Lower frame rail for a machine cabinet, front and rear alike; 12 a year.

It lies on a steel base beam between two corner posts that stand 1470 apart. The posts are 30 x 30 slotted profile: slot mouth 8.2, lips 2.2 thick, 9 deep. A 6.2 hole through each post lets a key reach the rail's end, 15 above the base. The rail's faces should be flush with the posts'.

The base beam has two M6 threads, each 515 from the rail's middle and 15 in from the outer face.

At the rear, sheet covers stand on the rail. Each has a tongue 1.5 thick and 7.5 long, its middle 2.85 outward of the rail's, that needs an upward groove at least 8 deep. Over each M6 thread the tongue is notched 20 wide and reaches only 4.25 down. Someone leaning on a cover pushes its tongue inward with 150 N. The rail must be removable and its upper face free of screw heads. Visible part, clean laboratory.

The groove, the flush faces and the posts all suit the same 30 x 30 slotted profile. It is stock 6063 extrusion, so twelve rails a year need only a saw, a drill and a tap.

The length is 1470. Both ends are tapped M8, 18 deep, in the profile's core bore. A button screw in each end hooks its head behind the post's slot lips and is tightened with the key through the post.

Two 6.4 holes at 515 from the middle take M6 screws into the base. Their heads are wider than the 8.2 slot mouth, so the upper lips are opened to 11 there. The heads then sit down in the slot, and the upper face stays clear. They must be button heads: 3.3 high, these end 4.45 below the upper face and clear the notched tongues by 0.2. Cap heads would strike them.

The slot is 9 deep, enough for the covers' tongues, and its inner lip holds them against the push, after 6.2 of play.

The part in build123d (millimetres):

```python
"""Sill rail 1530, drawn along x about its middle, z up; the base is at z = -15. Tapped M8 in both ends, with two clearance holes for the screws into the base."""

from build123d import *

CABINET_L = (1530, 1550, 1550, 1730)
PROFILE, SLOT, LIP, CORE_D = 30, 8.2, 2.2, 6.8
CORE = 6  # from the axis to the floor of a slot; fittings are screwed through the core
HALF = PROFILE / 2
SILL_SCREW_IN = 250
X, Y, Z = Vector(1, 0, 0), Vector(0, 1, 0), Vector(0, 0, 1)
CUT, CENTRE = Mode.SUBTRACT, [(0, 0)]


def discs(spots, d):
    with BuildSketch(mode=Mode.PRIVATE) as sketch:
        with Locations(*spots):
            Circle(d / 2)
    return sketch.sketch


def outline(corners):
    """A polygon through (u, v), or (u, v, radius) where the corner is round."""
    points = [corner[:2] for corner in corners]
    if sum(a[0] * b[1] - a[1] * b[0] for a, b in zip(points, points[1:] + points[:1])) < 0:
        points.reverse()
    with BuildSketch(mode=Mode.PRIVATE) as sketch:
        Polygon(*points, align=None)
        for u, v, radius in (corner for corner in corners if len(corner) == 3):
            fillet(sketch.vertices().sort_by_distance((u, v, 0))[0], radius)
    return sketch.sketch


def across(axis):
    return Plane.YZ if axis == X else Plane.XZ if axis == Y else Plane.XY


def prism(axis, sketch, start, end, mode=Mode.ADD):
    """Extrudes a sketch along an axis."""
    extrude(sketch.moved(Pos(axis * min(start, end)) * across(axis).location), abs(end - start), dir=axis, mode=mode)


def holes(axis, spots, d, start, end):
    prism(axis, discs(spots, d), start, end, CUT)


def profile_section():
    """30 x 30 with four slots B8."""
    half = [(SLOT / 2, HALF + 1), (SLOT / 2, HALF - LIP), (8.25, HALF - LIP), (8.25, 10.25), (4, CORE)]
    slot = outline(half + [(-u, v) for u, v in half[::-1]])
    with BuildSketch(mode=Mode.PRIVATE) as section:
        RectangleRounded(PROFILE, PROFILE, 2)
        Circle(CORE_D / 2, mode=CUT)
        with PolarLocations(0, 4):
            add(slot, mode=CUT)
    return section.sketch


length = CABINET_L[0] - 2 * PROFILE
upright = ()
level = ()
tap = 5
sill = True
key_ways = ()

with BuildPart() as rail:
    prism(X, profile_section(), -length / 2, length / 2)
    for s in (-1, 1):
        holes(X, CENTRE, 8, s * length / 2, s * (length / 2 - 18))
    for axis, stations in ((Z, upright), (Y, level)):
        if stations:
            holes(axis, [(x, 0) for x in stations], tap, -HALF, HALF)
    if key_ways:
        holes(Z, [(x, 0) for x in key_ways], 6.2, -HALF, HALF)
    if sill:
        spots = [(s * (length / 2 + PROFILE - SILL_SCREW_IN), 0) for s in (-1, 1)]
        holes(Z, spots, 6.4, -HALF, HALF)
        holes(Z, spots, 11, CORE + 4, HALF)  # lets the head through the slot's lips

result = rail.part
```
